Two hundred hollow motor shafts a year are needed for robot joints; each turns at up to 2,525 rpm, carries 0.5 N m at peak, and has a separate cable tube of 11 mm diameter turning slowly inside it. Distances run back from the front end, which stops against a lip in the gear's wave generator: that generator has a 15.04 mm bore from 0 to 5.5 mm and an M2 set screw at 3.5; ball bearings of 15 × 24 × 5, with inner rings 17.9 mm across, lie at 9.5 to 14.5 and 32.9 to 37.9; a rotor of 17.54 mm bore at 17.5 to 25.5; a brake hub of the same bore, with a flat 0.5 mm deep, at 25.5 to 32.6; and an encoder bush of 15.04 mm bore at 37.9 to 39.9. A small magnet on the cable tube turns 0.5 mm behind the rear end, and its field must not be drawn off.

Magnetic steel so close to the encoder magnet would pull its field aside, so I turn the shaft from stainless 303, which also cuts freely and needs no plating.

The bore is 11.6 mm and leaves 0.3 mm all round the cable tube. Under the 15 mm bearings that makes a wall of 1.7 mm. Torque hardly matters: 0.5 N m gives about 1 MPa.

Between the bearings the shaft is 17.5 mm thick. Its ends form the shoulders for both inner rings and stay inside their 17.9 mm, clear of the outer rings. A 19.5 mm collar stops the rotor at 17.5 mm; it begins 1 mm behind the front bearing, so it can't rub there.

The journals are ground to 15.01 mm for a light press. Two flats, 0.5 mm deep, take the generator's set screw and drive the brake hub. Everything behind the collar slides on from the rear.

CAD program (build123d, mm):

```python
"""Medium motor shaft. z = 0 is the joint's output face: the shaft's front end lies at z = -7.5, and its rear end at z = -47.4."""

import math
from types import SimpleNamespace as Sizes
from build123d import *

PRESS = 0.01  # interference of a bearing's seat or journal; thin rings bear no more, so each also lies on a shoulder
LEAD = 0.3
CAP_HEAD = {1.6: 3, 2: 3.8, 2.5: 4.5, 3: 5.5, 4: 7, 5: 8.5, 8: 13}
BRIM = 1.5
GEAR_GAP = 0.7
CAM_HUB, SEAL_WIDTH, LIP, FLAT_DEPTH = 4, 3, 0.8, 0.5
BOARD_AT = 4.8
REAR_BEARING_AT = 0.6  # it lies inside the brake
SHAFT_END = 1.4
OUTPUT_RING_WIDTH = 2.5
SPACER_WALL = 0.6
TUBE_SINK = 0.2
BUS_PITCH = 6.7
RELEASE_ASIDE = 6.8


def motor_frame(**sizes):
    f = Sizes(**sizes)
    f.screw_pcd, f.skirt, f.board = f.body - 6, f.body - 3, f.body - 3.6
    f.z_floor = -(BOARD_AT + f.board_t + f.cover_room)
    f.z_rear = f.z_floor - f.cover_wall
    f.z_steady = f.z_rear + TUBE_SINK
    f.tube, f.boss = f.steady[0] + 1, f.steady[1] + 2.6
    f.shaft_bore, f.board_bore = f.tube + 0.6, f.steady[0] + 2 * SPACER_WALL + 0.6
    f.output_ring = f.steady[0] + 2 * OUTPUT_RING_WIDTH
    f.output_chip_r = f.output_ring / 2 + 0.8
    f.bus_r, f.setup_r = f.boss / 2 + 3.2, f.body / 2 - 6.5
    f.release_at = RELEASE_ASIDE, -f.bus_r - BUS_PITCH
    return f


def module(**sizes):
    m = Sizes(**sizes)
    m.z_cam = -m.flange - GEAR_GAP
    m.z_nose = m.z_cam - SEAL_WIDTH - LIP
    m.z_spline = -m.flange - m.spline
    m.z_ring = m.z_spline - 0.5
    m.z_brim = m.z_ring - m.ring_width
    m.z_house = m.z_brim - BRIM
    m.z_wall = m.z_house - m.frame.wall
    m.z_coil = m.z_wall - 0.5
    m.z_stack = m.z_coil - m.frame.winding
    m.z_coil_end = m.z_stack - m.stack - m.frame.winding
    m.z_plate = m.z_coil_end - 0.5 - m.frame.brake
    m.z_rear = m.z_plate + m.frame.z_rear
    m.z_set_screw = m.z_spline - CAM_HUB / 2
    m.race, m.spigot = m.disc - 4, m.oring - 2
    m.head, m.opening = m.disc + 6, m.bolt_pcd - CAP_HEAD[m.bolt] - 2  # of the link on the output
    return m


FRAME_62 = motor_frame(name="62", body=62, wall=2, stator=50, rotor=30, winding=2.5, waist=17.5, bearing=(15, 24, 5), steady=(10, 15, 4), bore=8,
                       brake=10, brake_od=49, brake_pcd=43, brake_disc=39, brake_watts=11, lead_r=22.5, pad_r=22.5,
                       board_t=1.6, power_r=15.4, cover_room=4.3, cover_wall=1.5, cover_screw=14)
MEDIUM = module(name="Medium", gear=14, frame=FRAME_62, ring=62, ring_width=9, disc=52, flange=3, spline=6, teeth=36, stack=8, oring=51, tube_head=13,
                bolt=2.5, bolt_pcd=47, bolt_seat=4, bolt_length=12, fix=2, fix_pcd=57, gear_screw=12, mount_screw=20,
                rated=14, peak=30, speed=150, watts=120, gear_limit=14, brake_torque=0.22)
ABOVE = (Align.CENTER, Align.CENTER, Align.MIN)


def chamfered(profile):
    """The corners of a profile, with its chamfers drawn out."""
    points = []
    for before, corner, after in zip(profile[-1:] + profile, profile, profile[1:] + profile[:1]):
        if len(corner) == 2:
            points.append(corner)
            continue
        r, z, size = corner
        for other in (before, after):
            step = size / math.dist(other[:2], (r, z))
            points.append((r + (other[0] - r) * step, z + (other[1] - z) * step))
    return points


def outline(points, plane=Plane.XY):
    with BuildSketch(plane) as sketch:
        Polygon(*[p[:2] for p in points], align=None)
        for x, y, radius in (p for p in points if len(p) == 3):
            fillet(sketch.vertices().sort_by_distance((x, y, 0))[0], radius)
    return sketch.sketch


def turned(profile, mode=Mode.ADD):
    revolve(outline(chamfered(profile), Plane.XZ), Axis.Z, mode=mode)


def shaft_profile(m):
    f = m.frame
    bore, journal, waist = f.shaft_bore / 2, (f.bearing[0] + PRESS) / 2, f.waist / 2
    z_shoulder, z_end = m.z_plate + REAR_BEARING_AT + f.bearing[2], m.z_plate - SHAFT_END
    return [(bore, m.z_nose), (journal, m.z_nose, LEAD), (journal, m.z_wall), (waist, m.z_wall), (waist, m.z_wall - 1), (waist + 1, m.z_wall - 1),
            (waist + 1, m.z_stack), (waist, m.z_stack), (waist, z_shoulder, LEAD), (journal, z_shoulder), (journal, z_end, LEAD), (bore, z_end)]


def shaft_flats(m):
    """For the wave generator's set screw and the brake hub: radius, from z, to z."""
    f = m.frame
    return [(f.bearing[0] / 2, m.z_set_screw - 1.75, m.z_set_screw + 1.75), (f.waist / 2, m.z_plate + f.bearing[2], m.z_stack - m.stack + 0.2)]


m = MEDIUM

with BuildPart() as part:
    turned(shaft_profile(m))
    for radius, z0, z1 in shaft_flats(m):
        with Locations((radius, 0, z0)):
            Box(2 * FLAT_DEPTH, 2 * radius, z1 - z0, align=ABOVE, mode=Mode.SUBTRACT)

result = part.part
```
